An electric lifting cylinder needs a head that closes its barrel and guides the push rod, which is 30 mm in diameter and slides 196 mm at up to 100 mm/s. The barrel is 56 mm square. Taking its end face as datum, it offers a register 47 mm in diameter and 3 mm deep on the rod's axis, and four M5 threads at ±21, ±21 mm. The rod runs in a bought bush, 34 mm outside and 20 mm long, behind a bought wiper, 38 mm outside and 5 mm thick. With the rod fully in, a block on its end, 50 × 44 mm, stops 30.6 mm above the datum. The thrust of up to 6 kN passes through the rod, so the head sees only side load. Cardboard dust surrounds it; 500 are needed a year.

Alignment is the whole job: the rod must run true to the barrel. I mill the head from 6061-T6 and cut the 46.97 mm spigot and the 34 mm bush seat in one set-up, so they share an axis. The spigot is 2.5 mm long in a 3 mm register, so the flat face seats first.

The body follows the barrel's 56 mm square and is 28 mm thick, which leaves 2.6 mm under the rod's end block. That block passes over the screws, so their heads are sunk in counterbores 5.5 mm deep. Between bush and wiper a 5.5 mm land remains, bored to 31 mm so that it never touches the rod. Each seat has a small lead-in for pressing. The head is anodised, with the fits masked.

The model, in CadQuery:

```python
"""Cylinder head."""

import cadquery as cq


def corners(x, y):
    return [(x, y), (-x, y), (-x, -y), (x, -y)]


CLEAR = {3: 3.4, 4: 4.5, 5: 5.5, 6: 6.6, 8: 9, 10: 11}
COUNTERBORE_D, COUNTERBORE_DEEP = 9.5, 5.5  # for an M5 cap screw
BARREL = 56
BARREL_CHAMFER = 3
HEAD_T = 28
BARREL_SCREWS = corners(21, 21)
SPIGOT_D = 46.97
SPIGOT_H = 2.5
ROD_D = 30
ROD_BUSH_OD, ROD_BUSH_L, WIPER_D, WIPER_L = 34, 20, 38, 5
LEAD_IN = 0.5


def make_cylinder_head():
    """It lies on the barrel at z = 0."""
    return (
        cq.Workplane("XY")
        .rect(BARREL, BARREL)
        .extrude(HEAD_T)
        .edges("|Z")
        .chamfer(BARREL_CHAMFER)
        # spigot
        .faces("<Z")
        .workplane()
        .circle(SPIGOT_D / 2)
        .extrude(SPIGOT_H)
        # rod bore, with the bush below and the wiper on top
        .faces(">Z")
        .workplane()
        .hole(ROD_D + 1)
        .faces("<Z")
        .workplane()
        .hole(ROD_BUSH_OD, ROD_BUSH_L)
        .faces(">Z")
        .workplane()
        .hole(WIPER_D, WIPER_L)
        # lead-ins
        .faces("<Z")
        .edges(cq.selectors.RadiusNthSelector(0))
        .chamfer(LEAD_IN)
        .faces(">Z")
        .edges("%CIRCLE")
        .chamfer(LEAD_IN)
        # barrel screws
        .faces(">Z")
        .workplane()
        .pushPoints(BARREL_SCREWS)
        .cboreHole(CLEAR[5], COUNTERBORE_D, COUNTERBORE_DEEP)
    )


result = make_cylinder_head()
```
